The nose leg of an unmanned aircraft swings about 10 degrees on a 10 mm pin between the walls of a channel, 42 mm apart inside, and this part is the leg's bearing housing. It will be welded into two 3 mm steel cheeks whose inner faces are 25 mm apart and whose holes will be cut to suit, the leg's tube ends 9 mm from the pin's axis between them, and a flanged bronze bush, 12 mm outside and 11 mm long with a flange 18 mm across and 1 mm thick, is pressed into each end. With the leg on its stop the pivot carries 2.6 kN, on grass and in the wet, and ten are made a year.

Welding to steel cheeks settles the material: S355, which welds without preheating at this size. It is a plain ring, so it is turned.

The outside is 18 mm, the most that the end of the leg's tube allows, and backs the bushes' flanges to within 0.5 mm of their rims. With a 12 mm bore, reamed for the press fit, the wall is 3 mm, the same as the cheeks it is welded to. The welds lie over the bushes' seats and pull the bore out of round, so it is turned to 11.7 mm and reamed to the drawn 12 mm only after welding, through both ends in one pass.

The length follows from the channel: 42 mm, less two 1 mm flanges and 0.4 mm of end play, gives 39.6 mm. The bronze flanges then rub on the channel and the steel doesn't.

The two bushes share the load on the pin over 2 × 10 × 11 mm, or 12 MPa, which is light for a slow swing. Chamfers of 0.5 mm at both ends help the sleeve into the cheeks. Each mouth of the bore has one too, turned to 13 mm across before welding, so that 0.5 mm is left after reaming. Sharp mouths would shave the bushes, and a radius of only 0.2 mm under each flange would hold it off the end by as much, which at two ends uses up the 0.4 mm of end play. The chamfer still leaves the flange a face 2 mm wide.

The part in FreeCAD (millimetres):

```python
"""Pivot sleeve."""

import FreeCAD as App
import Part
from FreeCAD import Vector

CHANNEL_W = 50
CHANNEL_T = 4
SLEEVE_D, SLEEVE_BORE, PIVOT_FLANGE = 18, 12, 1
INSIDE_CHANNEL = CHANNEL_W - 2 * CHANNEL_T - 0.4
SLEEVE_HALF = INSIDE_CHANNEL / 2 - PIVOT_FLANGE
# Chamfered outside for the cheeks, and at the bore's mouths for the bushes
SLEEVE = ((SLEEVE_BORE / 2, 0.5 - SLEEVE_HALF), (SLEEVE_BORE / 2 + 0.5, -SLEEVE_HALF), (SLEEVE_D / 2 - 0.5, -SLEEVE_HALF), (SLEEVE_D / 2, 0.5 - SLEEVE_HALF))
SLEEVE += tuple((r, -z) for r, z in SLEEVE[::-1])

points = [Vector(r, 0, z) for r, z in SLEEVE]
profile = Part.Face(Part.makePolygon(points + points[:1]))
piece = profile.revolve(Vector(0, 0, 0), Vector(0, 0, 1), 360)

result = piece
Part.show(result)
```
